- Operator's control box on the front of a machine's cover; two per machine, 600 a year.
- Datum: machine's middle x 0, floor z 0, the cover's upper front face y 0, with y toward the operator.
- Cover: flat at y 0 above z 1,080, sloping back to y -30 at z 1,040, flat below; it reaches from x 395 to 648. The box is joined to it for good.
- Wires and a hand come through the cover at x 460 to 628, z 900 to 1,025 and z 1,095 to 1,190.
- To hold: five snap-in buttons, 22 body, 29 head; one stop button, 22 body, 66 collar. All reach 28 behind the panel's front.
- On top: a screen of about 3 kg, on a level face at z 1,208, with two M4 at x 487 and 577, y 44.

This is a deep pan of 1.9 sheet steel, cut by laser, folded on four sides, welded to the cover and powder coated with it. The snap-in buttons suit that thickness, and no tool is needed.

The front stands 55 before the cover's upper face. That leaves 27 behind the contact blocks for wires. The side flanges are cut to the cover's profile, so they close the deeper room under the slope as well. The pan is 208 wide and 340 high, and frames both openings in the cover.

Five holes of 22.5 lie in two rows, 61 apart sideways and 62 in height, so the 29 mm heads leave room for fingers. The stop button sits alone 130 below the lower row, at z 958, where a hand finds it without looking. The top flange is tapped M4 for the screen's foot.

Without these eight holes the box could hold neither buttons nor screen. The six of 22.5 go through the front: at x 487, 548 and 609 on z 1,150, at x 487 and 548 on z 1,088, and at x 582 on z 958. The two in the top flange are cut at 3.3 for their M4 threads, at x 487 and 577, y 44.

CAD program (OpenSCAD, mm):

```openscad
// Console. x and z are the brief's; y runs away from the operator here, and the cover's upper front face lies at y -1160.

$fn = 96;

T = 1.9;
WIDTH = 1300;
LINING = WIDTH / 2 - T;
POST_Y = -1100;
NOSE_Y = -1160;
CHIN_Y = -1130;
SHELL = [[NOSE_Y, 1264], [NOSE_Y, 1080, 2 * T], [CHIN_Y, 1040, T], [CHIN_Y, 845]];
CONSOLE_X = [440, LINING];
CONSOLE_Y = -1215;
CONSOLE_Z = [868, 1208];
BUTTONS = [[487, 1150], [548, 1150], [609, 1150], [487, 1088], [548, 1088]];  // x and z
STOP_AT = [582, 958];
BUTTON_HOLE = 22.5;
SCREEN_SCREWS = [[487, NOSE_Y - 44], [577, NOSE_Y - 44]];  // x and y
M4_CORE = 3.3;  // tapped M4
RELIEF = 2 * T + 0.5;  // from a side to the ends of the flanges next to it
eps = 0.01;

function unit(v) = v / norm(v);
function xy(p) = [p[0], p[1]];

// The arc of radius r in the corner at here, between its neighbours.
function arc(before, here, after, r) =
    let (
        back = unit(before - here),
        on = unit(after - here),
        half = acos(back * on) / 2,
        middle = unit(back + on),
        centre = here + middle * r / sin(half),
        facing = atan2(-middle[1], -middle[0]),
        sweep = (90 - half) * sign(cross(back, on)),
        steps = max(2, ceil($fn * (90 - half) / 180))
    )
    [for (i = [0 : steps])
        let (a = facing + sweep * (1 - 2 * i / steps))
        centre + r * [cos(a), sin(a)]];

// The sketch through corners [u, v] or [u, v, radius].
module outline(points) {
    n = len(points);
    polygon([for (k = [0 : n - 1])
        each (len(points[k]) > 2
            ? arc(xy(points[(k + n - 1) % n]), xy(points[k]), xy(points[(k + 1) % n]), points[k][2])
            : [points[k]])]);
}

// The section of a sheet at face with flanges at the ends of u that reach to first and last.
module channel(u, face, first, last) {
    outline([
        [u[0], first],
        [u[0], face, 2 * T],
        [u[1], face, 2 * T],
        [u[1], last],
        [u[1] - T, last],
        [u[1] - T, face + T, T],
        [u[0] + T, face + T, T],
        [u[0] + T, first]
    ]);
}

// A sheet with flanges on all four sides, open at the corners.
module pan() {
    // left and right flanges
    translate([0, 0, CONSOLE_Z[0] + RELIEF])
        linear_extrude(CONSOLE_Z[1] - CONSOLE_Z[0] - 2 * RELIEF)
            channel(CONSOLE_X, CONSOLE_Y, CHIN_Y + eps, CHIN_Y + eps);

    // bottom and top flanges
    translate([CONSOLE_X[1] - RELIEF, 0, 0])
        rotate([0, -90, 0])
            linear_extrude(CONSOLE_X[1] - CONSOLE_X[0] - 2 * RELIEF)
                channel(CONSOLE_Z, CONSOLE_Y, CHIN_Y + eps, NOSE_Y + eps);
}

// The space behind the shell's face, which trims the flanges.
module shell() {
    translate([CONSOLE_X[0] - eps, 0, 0])
        rotate([90, 0, 90])
            linear_extrude(CONSOLE_X[1] - CONSOLE_X[0] + 2 * eps)
                outline(concat(SHELL, [[POST_Y, 845], [POST_Y, 1264]]));
}

// Holes through the front for the snap-in buttons and the stop button.
module button_holes() {
    for (at = concat(BUTTONS, [STOP_AT]))
        translate([at[0], CONSOLE_Y - eps, at[1]])
            rotate([-90, 0, 0])
                cylinder(d = BUTTON_HOLE, h = T + 2 * eps);
}

// Holes through the top flange for the screws of the screen's foot.
module screen_holes() {
    for (at = SCREEN_SCREWS)
        translate([at[0], at[1], CONSOLE_Z[1] - T - eps])
            cylinder(d = M4_CORE, h = T + 2 * eps);
}

difference() {
    pan();
    shell();
    button_holes();
    screen_holes();
}
```
